- Carries the motors, electronics and pack of a small quadcopter inside a ball.
- Datum: the centre, x aft.
- Four motors hang below, at radius 54 mm and 45, 135, 225 and 315°. Each takes four M2 screws on a 9 mm circle, lying along x and y. A 4 mm shaft clip turns just above the mounting face.
- Four supports on the same diagonals, each with a closed socket 5.7 wide and 3.5 high, from radius 83 to 87.2, and an M2 screw at radius 78.5.
- Controller and battery deck: four M2 screws at radius 18 on the x and y axes.
- Tail board: two M2 screws at x 45.8, y ±16.
- A 2.4 GHz receiver is stuck underneath, near open solder joints.
- Load, at radius 99.3: 37 N upward on each support in a level fall, several times that on a corner.
- 5,000 needed each year.

All the interfaces lie in one plane, so a flat plate will do, drilled and routed from sheet. FR4 neither shorts the solder joints nor shades the receiver, as carbon laminate could. The sockets admit up to 3.5 mm; 3.2 mm sheet leaves 0.3 for a thick one.

The arm's root governs: 37 N x 81 mm on a section of 6.5 x 3.2 mm gives 270 MPa, against 300; a corner landing can break it. The 300 holds only along the glass: at 45° to the weave FR4 has roughly half to two thirds of that, and a level fall could break it too. So the frame must be cut with its arms, not its x axis, along the sheet's edges. Outside the motors the arms narrow to 5.5 mm to enter the sockets. Round each support's screw they swell again to 6.5, which leaves 4.3 mm beside the hole and 37 x 20.8 / 7.3 = 105 MPa.

The motor pads are crosses, with a lobe for each screw and a 4.7 mm hole in which the shaft's clip runs free. Two ears, 5.5 mm wide, grow inward from the rear arms to the tail board's screws. Inside corners are rounded to 1.2 mm for the cutter.

The model, in CadQuery:

```python
"""Frame."""

import math
import cadquery as cq

M2_CLEAR = 2.2
ARMS = (45, 135, 225, 315)
FRAME_T = 3.2
MOTOR_R, TIP_HOLE_R, ARM_END_R = 54, 78.5, 87
ARM_W, ARM_TIP_W = 6.5, 5.5
PAD_R, PAD_WAIST_R, PAD_LOBE_W, PAD_RELIEF_D = 9, 6.7, 5.4, 4.7  # the shaft's clip runs in the relief
MOUNT_R = 4.5  # motor face: 4 x M2 on a 9 mm circle
DECK_R, DECK_END_W = 21.5, 9
STACK_PITCH = 25.5  # standard pattern of combined flight controllers
STACK_R = STACK_PITCH / math.sqrt(2)
EAR_X, EAR_Y, EAR_W = 45.8, 16, 5.5
INSIDE_R = 1.2
TONGUE_W = 6.5


def polar(r, angle, z=0):
    return cq.Vector(r * math.cos(math.radians(angle)), r * math.sin(math.radians(angle)), z)


def deck():
    """The blunt diamond that the frame's middle and the battery plate share."""
    corners = [polar(DECK_R, a) + polar(side * DECK_END_W / 2, a + 90) for a in range(0, 360, 90) for side in (-1, 1)]
    return cq.Workplane("XY").polyline(corners).close().extrude(FRAME_T).edges("|Z").fillet(2 * INSIDE_R)


def frame_outline():
    start = polar(PAD_R, 0) - polar(PAD_LOBE_W / 2, 90)
    pad = cq.Workplane("XY").moveTo(start.x, start.y)
    for a in range(0, 360, 90):
        lobe_end = polar(PAD_R, a) + polar(PAD_LOBE_W / 2, a + 90)
        pad = pad.lineTo(lobe_end.x, lobe_end.y).threePointArc(
            polar(PAD_WAIST_R, a + 45), polar(PAD_R, a + 90) + polar(PAD_LOBE_W / 2, a)
        )
    pad = pad.close().extrude(FRAME_T)

    blank = deck()
    for arm in ARMS[:2]:
        root = cq.Workplane("XY").rect(2 * MOTOR_R, ARM_W).extrude(FRAME_T)
        tip = cq.Workplane("XY").rect(2 * ARM_END_R, ARM_TIP_W).extrude(FRAME_T).edges("|Z").fillet(INSIDE_R)
        blank = blank.union(root.rotate((0, 0, 0), (0, 0, 1), arm))
        blank = blank.union(tip.rotate((0, 0, 0), (0, 0, 1), arm))
    for motor in MOTORS:
        blank = blank.union(pad.translate(motor))
    # the arms swell round the brackets' screws
    blank = blank.union(cq.Workplane("XY").pushPoints(TIP_HOLES).circle(TONGUE_W / 2).extrude(FRAME_T))
    for side in (1, -1):  # ears that carry the tail board
        ear = (
            cq.Workplane("XY")
            .moveTo(EAR_X - EAR_W / 2, side * EAR_X)
            .lineTo(EAR_X - EAR_W / 2, side * EAR_Y)
            .threePointArc((EAR_X, side * (EAR_Y - EAR_W / 2)), (EAR_X + EAR_W / 2, side * EAR_Y))
            .lineTo(EAR_X + EAR_W / 2, side * EAR_X)
            .close()
            .extrude(FRAME_T)
        )
        blank = blank.union(ear)

    # out and back in: rounds the inside corners and closes the narrow gaps
    return blank.faces(">Z").wires().toPending().offset2D(INSIDE_R).offset2D(-INSIDE_R)


MOTORS = [polar(MOTOR_R, arm) for arm in ARMS]
MOTOR_HOLES = [motor + polar(MOUNT_R, a) for motor in MOTORS for a in range(0, 360, 90)]
TIP_HOLES = [polar(TIP_HOLE_R, arm) for arm in ARMS]
STACK_HOLES = [polar(STACK_R, a) for a in range(0, 360, 90)]
EAR_HOLES = [cq.Vector(EAR_X, side * EAR_Y, 0) for side in (1, -1)]

frame = frame_outline().extrude(-FRAME_T, combine=False)  # the outline lies on the top face
holes = (
    cq.Workplane("XY")
    .pushPoints(MOTOR_HOLES + TIP_HOLES + STACK_HOLES + EAR_HOLES)
    .circle(M2_CLEAR / 2)
    .extrude(FRAME_T)
)
reliefs = cq.Workplane("XY").pushPoints(MOTORS).circle(PAD_RELIEF_D / 2).extrude(FRAME_T)

result = frame.cut(holes).cut(reliefs)
```
